A small wheel ahead of our roof welder shows the roofer the line of the overlap. It hangs on a vertical miniature rail whose carriage stands outboard of the machine. The bracket that holds this carriage is yours.

Datum: x inboard from the overlap's edge, z up from the roof, y back from the front face of the tower's base plate.

- Base plate: underside at z 87, 6 mm thick, from x 37 inboard. Holes for countersunk M4 x 16 screws at x 43.5 and 53.5, y 6.
- Chassis wall: x 62.
- Carriage: 27 wide, 34.7 high, centred at x 20, z 60, its back at y 0. M3 threads, 3.5 deep, at x 10 and 30, z 52.5 and 67.5; the screws are M3 x 8.

The wheel touches the roof 84 mm ahead of y 0 and is pushed up with at most 17 N. Make 1,000 a year for outdoor use.

The carriage sits outboard of the base plate and below it, so the bracket is an arm with a tab hanging from it. It is milled from 6061 plate in one piece, which keeps the carriage's seat square to the face under the base plate.

- **Arm.** 12 × 12 mm where it leaves the base plate. The wheel twists it with 17 N × 90 mm = 1.5 N m, about 4 MPa. Its height also gives the M4 screws 10 mm of thread.
- **Inboard end.** At x 61, 1 mm short of the chassis.
- **Tab.** 38 mm wide, and 30 mm below z 60. It reaches down to z 43, so it backs the carriage over nearly its full height.
- **Screw seats.** The tab's lower part is 5 mm thick, and the upper two holes are counterbored to the same depth. All four M3 x 8 screws then reach 3 mm into the carriage's 3.5 mm threads and can't bottom.
- **Inside corners.** R4.5 beside the tab.

CAD program (build123d, mm):

```python
"""Guide beam.

x and z are the brief's. y runs forward here, and the base plate's front face lies at y 284.
"""

from build123d import *

RIGHT = (1, 0, 0)
AFT = (0, -1, 0)
UP = (0, 0, 1)
CUT = Mode.SUBTRACT
CLEAR = {2: 2.4, 3: 3.4, 4: 4.5, 5: 5.5, 6: 6.6, 8: 9}  # ISO 273 clearance holes


def seat(point, out=UP, across=None):
    """A place whose z axis points out of the face that a fastener or a round piece sits on."""
    return Location(Plane(origin=point, x_dir=across or (UP if abs(out[0]) > 0.9 else RIGHT), z_dir=out))


RIM_Z = 93
BASE_Z = 87
BASE_FRONT = 284
GUIDE_X = 20
BLOCK_Z = 60
BEAM_Y = 272
BEAM_SCREWS = [seat((x, BEAM_Y + 6, RIM_Z)) for x in (43.5, 53.5)]
BLOCK_HOLES = [(GUIDE_X + dx, BLOCK_Z + dz) for dz in (7.5, -7.5) for dx in (-10, 10)]
BLOCK_SCREWS = [seat((x, BASE_FRONT - 5, z), AFT) for x, z in BLOCK_HOLES]


def front(y):
    """Sketch plane at y, with x and z as its coordinates; it faces the rear."""
    return Plane.XZ.offset(-y)


def block(x, y, z, mode=Mode.ADD):
    with Locations((x[0], y[0], z[0])):
        Box(x[1] - x[0], y[1] - y[0], z[1] - z[0], align=Align.MIN, mode=mode)


def rounds(places, d, z0, z1, mode=Mode.ADD):
    """A round boss at each place, from z0 to z1 along the place's axis."""
    with Locations(*places), Locations((0, 0, (z0 + z1) / 2)):
        Cylinder(d / 2, abs(z1 - z0), mode=mode)


def holes(places, d, z0, z1):
    rounds(places, d, z0, z1, CUT)


def corners(sketch, *points):
    """The corners of a sketch that lie nearest to the points."""
    return [sketch.vertices().sort_by_distance((*point, 0))[0] for point in points]


tab = (GUIDE_X - 15, GUIDE_X + 15)
with BuildPart() as beam:
    with BuildSketch(front(BASE_FRONT)) as face:
        Polygon((-3, BASE_Z), (-3, BLOCK_Z), (tab[0], BLOCK_Z), (tab[0], 43), (tab[1], 43), (tab[1], 75), (61, 75), (61, BASE_Z), align=None)
        fillet(corners(face, (tab[0], BLOCK_Z), (tab[1], 75)), 4.5)
    extrude(amount=BASE_FRONT - BEAM_Y)
    block((-3, 61), (BEAM_Y, BASE_FRONT - 5), (43, BLOCK_Z), CUT)
    holes(BEAM_SCREWS, 4, -18, 0)
    holes(BLOCK_SCREWS, CLEAR[3], -5, 0)
    holes(BLOCK_SCREWS, 6.5, 0, 8)

result = beam.part
```
